This is the front half of a toy's hand remote, 200,000 a year. The datum is the middle of the remote's back, y along its length.

The back half's rim is 72 x 150 mm with 20 mm corners, at z 15. The circuit board's top is at z 18.4, with 3.8 mm holes and screws at (±23, ±63). Sticks pivot at (2, ±51), z 26.5, under domes of 16.4 mm radius, and swing 25°. Eight 7.4 mm keys stand at (−22, ±53), (−22, ±40), (−5.5, ±28) and (8, ±28), and a 9.8 mm one at (24.5, −40); their flanges top out at z 37.1. A lamp is at (24.5, 28).

A phone panel 38.4 mm wide lies across the middle. It turns 120° on 3 mm pins at x 31, z 34, which reach out to y ±24.4; posts on the back half hold their ends up, with seats at z 32.45, and keep them in. Along the panel's free edge runs a jaw that slides out 32 mm for the phone, and reaches down to z 22.4 when the panel is shut. Someone may push the jaw's edge, up to 99 mm from the hinge, with 10 N. Two sprung pawls, 6.4 x 8.8 mm, work under the hinge at y ±12, and hold the panel shut, or against its open stop, with 0.16 N·m.

Sticks, keys and hinge must line up with one another, so one ABS moulding carries all their openings. Its wall is 1.4 mm and its face is at z 39, which leaves 0.5 mm over the keys' flanges and so traps them.

Each stick comes through a 21.8 mm hole in a raised collar, hollowed beneath to clear the dome by about 0.6 mm. Two of the four screw posts end in spigots that enter the board's holes, so the sticks sit central.

The panel lies in a bay with about 0.28 mm of play a side at the hinge's height, which the draft opens to 0.4 mm at the face. Slots for its pins are open below and need no slides. A sill under the hinge holds the pockets for the pawls. With the jaw right out, the 10 N push makes 0.99 N·m, and the pawls add their 0.16 N·m. The stop lies only about 3.4 mm from the hinge axis, so it takes some 340 N. I share that between a wide lug in the middle and a gusseted lug on each of the bay's walls. By width the middle one takes some 240 N, about 1.8 mm above the sill, which bends its 12.4 x 2.3 mm root with about 40 MPa. ABS yields at some 40 MPa, so as drawn the stop misses the 10 N push. The middle lug must get the gusset that the outer two have, 1 mm up its face: its 2.3 mm section then begins 0.8 mm below the push, and sees about 18 MPa. As it stands on the edge of the 1.4 mm sill, two 0.8 mm ribs must also run under the sill there, from its step to the outer wall.

The model, in CadQuery:

```python
"""Remote front."""

import math
import cadquery as cq

DRAFT = 1
BUTTON_D = 9.8
CAP_PLAY = 0.6
REMOTE_W, REMOTE_L, REMOTE_R, REMOTE_BEVEL = 72, 150, 20, 4
REMOTE_H, REMOTE_SEAM, REMOTE_WALL = 39, 15, 1.4
STICKS = [(2, 51), (2, -51)]
COLLAR_R, COLLAR_LAND_R, COLLAR_BORE, COLLAR_H = 15.7, 12.6, 21.8, 1.3
KEYS = [(x, side * y) for side in (1, -1) for x, y in ((-22, 53), (-22, 40), (-5.5, 28), (8, 28))]
KEY_D, POWER_KEY, LAMP = 7.4, (24.5, -40), (24.5, 28)
REMOTE_BOARD, REMOTE_BOARD_Z, REMOTE_HOLE_D = (60, 136, 1.6), 16.8, 3.8
REMOTE_SCREWS = [(x, y) for x in (-23, 23) for y in (-63, 63)]
REST_W, JAW_X = 38.4, -30.9
REST_Z, REST_PLAY, PIVOT_X, PIVOT_Z, REST_SWING = 22.1, 0.15, 31, 34, 120
PIN_D = 3
PIN_L = 16
PIN_Y = 8.4
KNUCKLE_Y = 6.8
SILL_X = 26.3
SILL_Z = PIVOT_Z - 5.3
CAM_R = 4.7
LUG_Y = 16.8
LUG_TOP = PIVOT_Z - 2.5
PAWL = (6.4, 8.8, 5.8)
PAWL_Y = 12
PAWL_PLAY = 0.1
PAWL_FLOOR = 21


def tan(degrees):
    return math.tan(math.radians(degrees))


def oblong(x0, x1, y0, y1, radius=0):
    """A rectangular outline, as a function that sketches it grown all round."""

    def outline(grow):
        sketch = (
            cq.Sketch()
            .push([((x0 + x1) / 2, (y0 + y1) / 2)])
            .rect(abs(x1 - x0) + 2 * grow, abs(y1 - y0) + 2 * grow)
            .reset()
        )
        return sketch.vertices().fillet(radius + grow).reset() if radius else sketch

    return outline


def centred(width, length, radius=0):
    return oblong(-width / 2, width / 2, -length / 2, length / 2, radius)


def tapered(outline, *levels):
    """A ruled loft of one outline through levels (z, grow)."""
    sections = [outline(grow).moved(cq.Location((0, 0, z))) for z, grow in sorted(levels)]
    return cq.Workplane("XY").placeSketch(*sections).loft(ruled=True)


def drafted(outline, z0, z1, draft=DRAFT, grow=0):
    """An outline drawn out from z0 to z1, narrowing by the draft."""
    return tapered(outline, (z0, grow), (z1, grow - abs(z1 - z0) * tan(draft)))


def place(body, places):
    """Copies of a body at places (x, y)."""
    return cq.Workplane("XY").pushPoints(places).eachpoint(lambda loc: body.val().moved(loc))


def pins(places, d, z0, z1, draft=DRAFT):
    """Round bosses or core pins, d across at z0, narrowing by the draft toward z1."""
    height = abs(z1 - z0)
    cone = cq.Solid.makeCone(
        d / 2, d / 2 - height * tan(draft), height, cq.Vector(0, 0, z0), cq.Vector(0, 0, z1 - z0)
    )
    return place(cq.Workplane(obj=cone), places)


REMOTE = centred(REMOTE_W, REMOTE_L, REMOTE_R)
REMOTE_BOARD_TOP = REMOTE_BOARD_Z + REMOTE_BOARD[2]
PAWL_PLACES = [(PIVOT_X, side * PAWL_Y) for side in (1, -1)]
PAWL_POCKET = centred(PAWL[0] + 2 * PAWL_PLAY, PAWL[1] + 2 * PAWL_PLAY, 0.5)


def remote_body(inset=0):
    """The front of the remote as a solid; with an inset, the room in it."""
    return tapered(
        REMOTE,
        (REMOTE_SEAM - inset, 0.02 * inset - inset),
        (REMOTE_H - (REMOTE_BEVEL + 0.4 * inset), -0.3 - inset),
        (REMOTE_H - inset, -0.3 - REMOTE_BEVEL - 0.4 * inset),
    )


def rest_bay(inset=0):
    """The bay across the front in which the phone rest lies. A sill closes it under the hinge."""
    bay = drafted(centred(REMOTE_W + 20, REST_W + 2 * REST_PLAY), REST_Z - inset, REMOTE_H + 3, -0.6, grow=inset)
    return bay.cut(drafted(oblong(SILL_X + inset, REMOTE_W, -REST_W, REST_W), SILL_Z - inset, REST_Z - 3, -0.6))


def pawl_pockets(inset=0):
    return place(drafted(PAWL_POCKET, PAWL_FLOOR - inset, SILL_Z - inset / 2, -0.5, grow=inset - 0.04), PAWL_PLACES)


def pin_slots():
    """For the rest's pins; they are open below."""
    r, foot_z = PIN_D / 2 + REST_PLAY / 2, SILL_Z - 2
    return (
        cq.Workplane("XZ", origin=(0, REST_W / 2 - 1, 0))
        .moveTo(PIVOT_X + r, PIVOT_Z)
        .threePointArc((PIVOT_X, PIVOT_Z + r), (PIVOT_X - r, PIVOT_Z))
        .lineTo(PIVOT_X - r - 0.45, foot_z)
        .lineTo(PIVOT_X + r + 0.45, foot_z)
        .close()
        .extrude(-6)
        .mirror("XZ", union=True)
        .cut(drafted(centred(REMOTE_W + 20, REST_W + 0.5), PIVOT_Z + r + 0.1, foot_z - 1, 3.5))
    )


def collar_room():
    """Under a stick's collar, clear of the dome."""
    return pins(STICKS, COLLAR_BORE + 5.4, REMOTE_H - REMOTE_WALL, REMOTE_H + COLLAR_H - 0.8, 55)


room = remote_body(REMOTE_WALL).cut(rest_bay(REMOTE_WALL)).cut(pawl_pockets(REMOTE_WALL))
shell = remote_body().cut(rest_bay()).cut(room).cut(pawl_pockets())

collar_draft = math.degrees(math.atan((COLLAR_R - COLLAR_LAND_R) / COLLAR_H))
bores = (
    cq.Workplane("XY", origin=(0, 0, REMOTE_H - REMOTE_WALL))
    .pushPoints(STICKS)
    .circle(COLLAR_BORE / 2)
    .extrude(REMOTE_WALL + 3)
)
shell = (
    shell.union(pins(STICKS, 2 * COLLAR_R, REMOTE_H, REMOTE_H + COLLAR_H, collar_draft))
    .cut(bores)
    .cut(collar_room())
)

key_holes = (
    cq.Workplane("XY", origin=(0, 0, REMOTE_H - 2))
    .pushPoints(KEYS)
    .circle((KEY_D + CAP_PLAY) / 2)
    .pushPoints([POWER_KEY])
    .circle((BUTTON_D + CAP_PLAY) / 2)
    .pushPoints([LAMP])
    .circle(1)
    .extrude(2)
)
shell = shell.cut(key_holes)

stop_x = PIVOT_X + CAM_R * math.cos(math.radians(REST_SWING))  # the open rest's tail meets a lug here
shell = shell.union(
    drafted(oblong(SILL_X + 0.05, stop_x + 0.01, 0.6 - KNUCKLE_Y, KNUCKLE_Y - 0.6), SILL_Z - 0.3, PIVOT_Z - 2.9, 0.6)
)

# and its knuckles meet two with gussets, on the bay's walls
lugs = (
    cq.Workplane("XZ")
    .polyline(
        [
            (SILL_X, SILL_Z - 0.3),
            (stop_x + 2.3, SILL_Z - 0.3),
            (stop_x + 0.01, SILL_Z + 1),
            (stop_x - 0.01, LUG_TOP),
            (stop_x - 1.1, LUG_TOP + 1),
            (SILL_X, LUG_TOP + 1),
        ]
    )
    .close()
    .extrude(REST_W, both=True)
    .intersect(drafted(oblong(SILL_X + 0.05, PIVOT_X, LUG_Y, (REST_W + REMOTE_WALL) / 2), SILL_Z - 0.3, PIVOT_Z, 0.6))
    .mirror("XZ", union=True)
)
shell = shell.union(lugs)

# the shut rest's jaw lies on these
jaw_places = [(JAW_X - 2.4, side * (REST_W / 2 - 5)) for side in (1, -1)]
shell = shell.union(place(drafted(centred(4.6, 6, 0.5), REST_Z, REST_Z + 0.3, 30), jaw_places))

# bearings of the rest's pins
bearings = (
    drafted(
        oblong(PIVOT_X - 3.6, REMOTE_W / 2, REST_W / 2 + 0.9, PIN_Y + PIN_L - 1.5),
        REMOTE_H,
        SILL_Z - 1.8,
    )
    .intersect(remote_body(REMOTE_WALL / 2))
    .mirror("XZ", union=True)
)
shell = shell.union(bearings).cut(pin_slots())

shell = shell.union(pins(REMOTE_SCREWS, 5.4, REMOTE_H - 1, REMOTE_BOARD_TOP, 0.6))

# spigots that set the board, and so the sticks, to the collars
spigots = [REMOTE_SCREWS[0], REMOTE_SCREWS[-1]]
shell = (
    shell.union(pins(spigots, REMOTE_HOLE_D - 0.15, REMOTE_BOARD_TOP, REMOTE_BOARD_TOP - 0.7))
    .union(pins(spigots, REMOTE_HOLE_D - 0.18, REMOTE_BOARD_TOP - 0.7, REMOTE_BOARD_TOP - 1.1, 30))
    .cut(pins(REMOTE_SCREWS, 1.9, REMOTE_BOARD_TOP - 1.1, REMOTE_H - 2.6, 0.55))
)

result = shell
```
